- Soft cover for the left knee drive of an exoskeleton, between patient and machinery.
- Datum: knee axis, mid-thickness of the drive; z up the thigh, y forward.
- Drive: 112 × 60 in section, up to z 183. A brake knob stands 2.2 mm off its outer face and is worked through the cover.
- Slides inside an upper sleeve of 126 × 69 clear section as the thigh shortens.
- Outer face: clamp washers, 22 mm at y 0, z 124 and 18 mm at y 30, z 164, stay uncovered. A hook-and-loop tape on the drive, y ±25, z 85 to 110, 2.5 mm thick, holds the cover, which is sewn to its loop side.
- Inner face: a cuff guide, y ±29, z 100 to 148, stays uncovered; a 5 mm zip at y 40 to 45. The thigh cuff's arm slides in the guide, 4 mm off the drive's face, and runs on over the cover; the clamp at z 124 holds it.
- Knee end: stretch covers, a closed tube round the knee, reach up to z 82 and are sewn under the edge, which gets a 14 mm binding.
- Upper end: a 120 × 65 cloth tube, z 218 to 309, is sewn inside and runs up into the upper sleeve. Tube and upper sleeve have zips of their own.
- Wiped down between patients. 100 a year.

It has to come off for service without stripping the leg, so it's one flat panel, wrapped round the drive and closed by the zip on the inner side. The thigh cuff comes off first, as its arm lies across the window's edge: unscrew the clamp lever at z 124 and lift the cuff away. Then the zips of the upper sleeve, the cover and the tube inside are opened, the panel peeled off its tape, and the other lever, turned up, drawn through its hole. That lever locks the thigh's length: turn it up only with the leg empty and laid flat, and shut it again at once. The panel stays sewn to the stretch covers round the knee, and is turned down with them over the shank, which bares the drive; to take it right off, that seam must be unpicked.

The section sits between two limits. Outside it is 122 × 67, which slides in the upper sleeve with 2 and 1 mm to spare a side. With 1 mm cloth that leaves 2.5 mm over the drive's face, so the 2.2 mm brake knob fits under it and can be felt and pushed. The tape fills the same 2.5 mm.

The tube runs from z 72 to 228. On the outer face alone a rounded tab, 84 mm wide, goes on down past the knee to z −22 and shields the joint's side. Holes of 25 and 21 mm clear the clamp washers by 1.5 mm all round, and a 62 × 52 window clears the cuff guide by 2.

The coating has shallow ribs every 8 mm, which start above the binding. Cloth is cut flat with all its openings; the ribs are scored in the same lay.

CAD program (FreeCAD, mm):

```python
"""Left lower sleeve."""

import FreeCAD as App
import Part
from FreeCAD import Vector

CAM_SIZES = {6: (18, 16), 8: (22, 20)}  # stud: thrust washer, cam
JAW_X = 164
JAW_Y = 30
THIGH_CUFF_X = 124


def block(x0, x1, y0, y1, z0, z1):
    return Part.makeBox(x1 - x0, y1 - y0, z1 - z0, Vector(x0, y0, z0))


def edges_along(shape, axis):
    return [e for e in shape.Edges if abs(e.tangentAt(e.FirstParameter).dot(axis)) > 0.99]


def rounded_block(half_x, half_y, r, start, end):
    box = block(-half_x, half_x, -half_y, half_y, start, end)
    return box.makeFillet(r, edges_along(box, Vector(0, 0, 1)))


def bore(d, start, end, at):
    y, z = at
    return Part.makeCylinder(d / 2, end - start, Vector(start, y, z), Vector(1, 0, 0))


def band(half_x, half_y, r, thick, start, end):
    """A sheet that is bent round a limb, from its outer sizes."""
    outer = rounded_block(half_x, half_y, r, start, end)
    inner = rounded_block(half_x - thick, half_y - thick, r - thick, start, end)
    return outer.cut(inner)


LOWER_SLEEVE = (33.5, 61, 12)
SLEEVE_START = 72
CLOTH = 1
LOWER_END = 228
ZIP_Y = (40, 45)
RIB_PITCH, RIB_GROOVE, HEM_HIGH = 8, (0.6, 0.2), 14  # the sleeves' coating is ribbed, and their joint ends are bound with tape


def sleeve(size, end, tab):
    body = band(*size, CLOTH, SLEEVE_START, end).fuse(tab).removeSplitter()
    return body.cut(block(-40, 0, *ZIP_Y, SLEEVE_START - 1, end + 1))


def plain_lower_sleeve():
    tab = block(LOWER_SLEEVE[0] - CLOTH, LOWER_SLEEVE[0], -42, 42, -22, SLEEVE_START + 1)
    tab = tab.makeFillet(38, [e for e in edges_along(tab, Vector(1, 0, 0)) if e.CenterOfMass.z < 0])
    body = sleeve(LOWER_SLEEVE, LOWER_END, tab)

    cuts = []
    for m, at in ((8, (0, THIGH_CUFF_X)), (6, (JAW_Y, JAW_X))):
        cuts.append(bore(CAM_SIZES[m][0] + 3, 0, 40, at))
    window = block(-40, 0, -31, 31, THIGH_CUFF_X - 26, THIGH_CUFF_X + 26)
    cuts.append(window.makeFillet(4, edges_along(window, Vector(1, 0, 0))))
    return body.cut(cuts)


def rib_levels(end):
    return range(SLEEVE_START + HEM_HIGH + RIB_PITCH, end - 3, RIB_PITCH)


def ribbed(plain, size, end):
    wide, deep = RIB_GROOVE
    half_x, half_y, r = size
    over = 1  # the cutters stand proud of the cloth
    grooves = [
        band(half_x + over, half_y + over, r + over, deep + over, z - wide / 2, z + wide / 2)
        for z in rib_levels(end)
    ]
    return plain.cut(grooves)


def make_lower_sleeve():
    return ribbed(plain_lower_sleeve(), LOWER_SLEEVE, LOWER_END).removeSplitter()


right = make_lower_sleeve()

result = right.mirror(Vector(0, 0, 0), Vector(1, 0, 0))
Part.show(result)
```
